A drone's flight electronics sit in a printed case under its belly, open side down. You design the lid, which faces the ground and its spray (IP54).

Heights count inward from the lid's inner face.
- Case: 170 x 112 mm outside, corners 8 mm, walls 2.5 mm. Its rim stops at 2 mm and carries a foam gasket 3 mm thick when free.
- Circuit board: 158 x 100 mm, its near face at 32.4 mm, with parts up to 22 mm tall. It rests on four bosses at ±73 and ±44 mm from the middle, which have M3 threads. It is loose until the lid goes on.

The barometers inside must feel outside air; a stick-on membrane 12 mm across is available. 40 a year, no moulds.

The board needs holding down and the gasket needs pressing, so the lid does both with the same four screws. Four pillars, 7.5 mm thick and 32.4 mm long, reach up to the board below its bosses. When they touch it, the gasket is squeezed from 3 to 2 mm, whatever the force on the screwdriver.

Pillars, lip and plate in one piece suit printing in PA12: 40 a year would not pay for a mould. The plate is 2.5 mm thick. A lip 4.5 mm deep goes inside the case with 0.3 mm to spare all round, which centres the lid.

The screw heads sit in wells 5 mm deep, inside thicker 11 mm bosses. Under each head goes a nylon sealing washer, 7 mm across and 0.5 mm thick: without it, spray could creep along the screw to the board. A 5 mm hole in the middle lets the barometers breathe, and the membrane covers it from within.

The part in build123d (millimetres):

```python
"""Avionics lid. Its four pillars clamp the board on the case's bosses, and so squeeze the gasket by a third. The barometers breathe through the hole in its middle.
z = 0 is the plate's inner face and z points out of the case, so heights into the case are negative here."""

from build123d import *

CLEAR = {3: 3.4, 4: 4.5, 5: 5.5, 6: 6.6, 8: 8.5, 10: 10.5}
CASE = (170, 112, 43)
CASE_WALL = 2.5
CASE_BOSS_H = 9
LID_LIP = 4.5
VENT_HOLE = 5
BOARD = (158, 100, 1.6)
BOARD_HOLE = (73, 44)
LID_SEAT = 2.5


def four(x, y):
    return [(x, y), (-x, y), (-x, -y), (x, -y)]


def circles(plane, points, d):
    with BuildSketch(plane) as sketch:
        with Locations(list(points)):
            Circle(d / 2)
    return sketch.sketch


length, width, height = CASE
with BuildPart() as lid:
    with BuildSketch():
        RectangleRounded(length, width, 8)
    extrude(amount=CASE_WALL)
    with BuildSketch():
        RectangleRounded(length - 2 * CASE_WALL - 0.6, width - 2 * CASE_WALL - 0.6, 5.2)
        RectangleRounded(length - 4 * CASE_WALL, width - 4 * CASE_WALL, 3, mode=Mode.SUBTRACT)
    extrude(amount=-LID_LIP)
    extrude(circles(Plane.XY, four(*BOARD_HOLE), 7.5), CASE_BOSS_H + BOARD[2] - height)
    extrude(circles(Plane.XY, four(*BOARD_HOLE), 11), -LID_SEAT - CASE_WALL)
    with Locations([(x, y, CASE_WALL) for x, y in four(*BOARD_HOLE)]):
        CounterBoreHole(CLEAR[3] / 2, 3.8, CASE_WALL + LID_SEAT)
    Hole(VENT_HOLE / 2)

result = lid.part
```
